The second link of a dinosaur's tail swings on an upright hinge, up to 12° each way, and a push rod steers it. Design the upper cheek of its fork, which also takes the rod.

Datum: hinge axis, at mid-height of the hinge; X runs back along the link, Y to the left of that direction, Z up. The hinge pin is 18 mm. The cheek's underside is at Z 43.5, where it rests on the edge of an upright steel plate that closes the fork, from X 30 to 42 and Y -25 to 25. The rod's M16 bolt stands at X -70.5, Y -70.9, which is 100 mm from the hinge. The rod end has a head of 38 mm and lies above the cheek, with its middle at Z 70.

If somebody blocks the tail, the rod pushes or pulls with 3.5 kN, square to that 100 mm arm. Outdoors under foam; 20 a year.

Cheek and lever become one plate, so the steering force does not have to cross a weld between them. It is laser-cut from 8 mm S355, welded to the fork's back plate and painted.

The outline is drawn tight round what it has to hold: a 22 mm radius at the hinge, 21 mm at the rod bolt, and a straight end 50 mm wide that laps over the back plate to X 47. One edge runs straight from the rod bolt to the near corner of the back plate. That makes the lever deepest near the hinge, where the bending is greatest.

There 3.5 kN x 100 mm is 350 N m. The section is about 68 mm deep less the hinge hole, and carries about 75 MPa in bending. The rod also lies 22.5 mm above the middle of the plate, and twists it with 3.5 kN x 22.5 mm, or 79 N m. That adds about 90 MPa of shear beside the hinge hole. Together they come to 180 MPa at most, about half the yield strength of S355. The holes are 18.3 and 16.3 mm, each with 0.3 mm of play, enough for a welded fork to line up with its pin.

The model, in FreeCAD:

```python
"""Tail middle lever. X and Y run from the hinge axis as in the brief, but Z 0 is the plate's underside, which is at Z 43.5 there."""

import math
import FreeCAD as App
import Part
from FreeCAD import Vector

TRUNK = [
    (-4450, -765, -1375, 201, 1846, 1866, 8),
    (-4225, -975, -1455, 203, 1909, 1996, 30),
    (-3945, -1230, -1580, 207, 1987, 2116, 48),
    (-3630, -1510, -1710, 189, 2044, 2228, 76),
    (-3335, -1795, -1650, 150, 2072, 2290, 93),
    (-2980, -2040, -1405, 119, 2023, 2300, 112),
    (-2610, -2115, -1050, 87, 1880, 2220, 129),
    (-2240, -1995, -695, 59, 1694, 2090, 150),
    (-1910, -1790, -435, 45, 1558, 2028, 178),
    (-1560, -1515, -220, 31, 1424, 2006, 212),
    (-1210, -1200, -73, 17, 1290, 2030, 250),
    (-800, -800, 10, 0, 1132, 2133, 298),
    (-400, -400, 59, 0, 1005, 2188, 348),
    (0, 0, 83, 0, 1025, 2176, 420),
    (450, 450, 89, 0, 1035, 2090, 440),
    (900, 900, 80, 0, 1045, 1970, 385),
    (1400, 1400, 15, -13, 1145, 1760, 256),
    (1770, 1750, -94, -19, 1210, 1700, 184),
    (2210, 2170, -220, -25, 1368, 1866, 164),
    (2440, 2378, -317, -25, 1432, 1922, 172),
]
TAIL_AT = (-1210, -1910, -2610)  # stations of the three tail hinges
MEDIUM = 8
PIN_PLAY = 0.3
ROD_EYE = 21
TAIL_LINK = (70, 100)  # crossed rod that bends the following hinge: arm on the link before, arm on the link after
FORK = (25, 42)  # half width, reach
HINGE_PIN = 18
ROD_PIN = 16


def sin(degrees):
    return math.sin(math.radians(degrees))


def cos(degrees):
    return math.cos(math.radians(degrees))


def along(rows, s):
    """The values at station s, on smooth curves through rows that begin with their station."""
    k = min(max(sum(row[0] <= s for row in rows) - 1, 0), len(rows) - 2)
    p, a, b, q = rows[max(k - 1, 0)], rows[k], rows[k + 1], rows[min(k + 2, len(rows) - 1)]
    h = b[0] - a[0]
    t = (s - a[0]) / h
    return [(1 + 2 * t) * (1 - t) ** 2 * a[i] + t * t * (3 - 2 * t) * b[i] + h * t * (1 - t) * ((1 - t) * (b[i] - p[i]) / (b[0] - p[0]) - t * (q[i] - a[i]) / (q[0] - a[0])) for i in range(1, len(a))]


def spine(s):
    """The trunk's centre line in plan."""
    x, y = along(TRUNK, s)[:2]
    return Vector(x, y, 0)


Z = Vector(0, 0, 1)


def flat(origin, ahead, point):
    offset = point - origin
    return offset.dot(ahead), offset.dot(Z.cross(ahead))


def crossed(first, second, arms):
    """The far pin of a rod that crosses from one side of a hinge to the other side of the next, square to both arms."""
    way = second - first
    turn = App.Rotation(Z, math.degrees(math.acos((arms[0] + arms[1]) / way.Length)))
    arm = turn.multVec(way).normalize()
    return second - arm * arms[1]


TAIL_HINGES = [spine(s) for s in TAIL_AT]
TAIL_WAY = (TAIL_HINGES[2] - TAIL_HINGES[1]).normalize()
TAIL_PIN = crossed(TAIL_HINGES[0], TAIL_HINGES[1], TAIL_LINK)


def rounded_outline(corners):
    """A face round corners (x, y, radius), listed anticlockwise; a negative radius is an inside corner."""
    following = [*corners[1:], corners[0]]
    lines = []
    for (x0, y0, r0), (x1, y1, r1) in zip(corners, following):
        out = math.degrees(math.atan2(y1 - y0, x1 - x0) - math.acos((r0 - r1) / math.hypot(x1 - x0, y1 - y0)))
        lines.append((Vector(x0 + r0 * cos(out), y0 + r0 * sin(out), 0), Vector(x1 + r1 * cos(out), y1 + r1 * sin(out), 0)))
    edges = []
    for (start, end), (next_start, _), (x, y, r) in zip(lines, [*lines[1:], lines[0]], following):
        centre = Vector(x, y, 0)
        middle = centre + ((end - centre) + (next_start - centre)).normalize() * abs(r)
        edges += [Part.LineSegment(start, end).toShape(), Part.Arc(end, middle, next_start).toShape()]
    return Part.Face(Part.Wire(edges))


def around(*corners):
    """Corners in anticlockwise order."""
    x, y = (sum(corner[k] for corner in corners) / len(corners) for k in (0, 1))
    return sorted(corners, key=lambda corner: math.atan2(corner[1] - y, corner[0] - x))


def plate(thickness, corners, holes=()):
    """A laser-cut plate with holes (x, y, diameter)."""
    blank = rounded_outline(corners).extrude(Z * thickness)
    for x, y, d in holes:
        blank = blank.cut(Part.makeCylinder(d / 2, thickness + 2, Vector(x, y, -1)))
    return blank


def pin_hole(point, size):
    return *point, size + PIN_PLAY


pin = flat(TAIL_HINGES[1], TAIL_WAY, TAIL_PIN)
corners = around((0, 0, 22), (FORK[1] + 3, 2 - FORK[0], 2), (FORK[1] + 3, FORK[0] - 2, 2), (*pin, ROD_EYE))
holes = [pin_hole((0, 0), HINGE_PIN), pin_hole(pin, ROD_PIN)]

result = plate(MEDIUM, corners, holes)
Part.show(result)
```
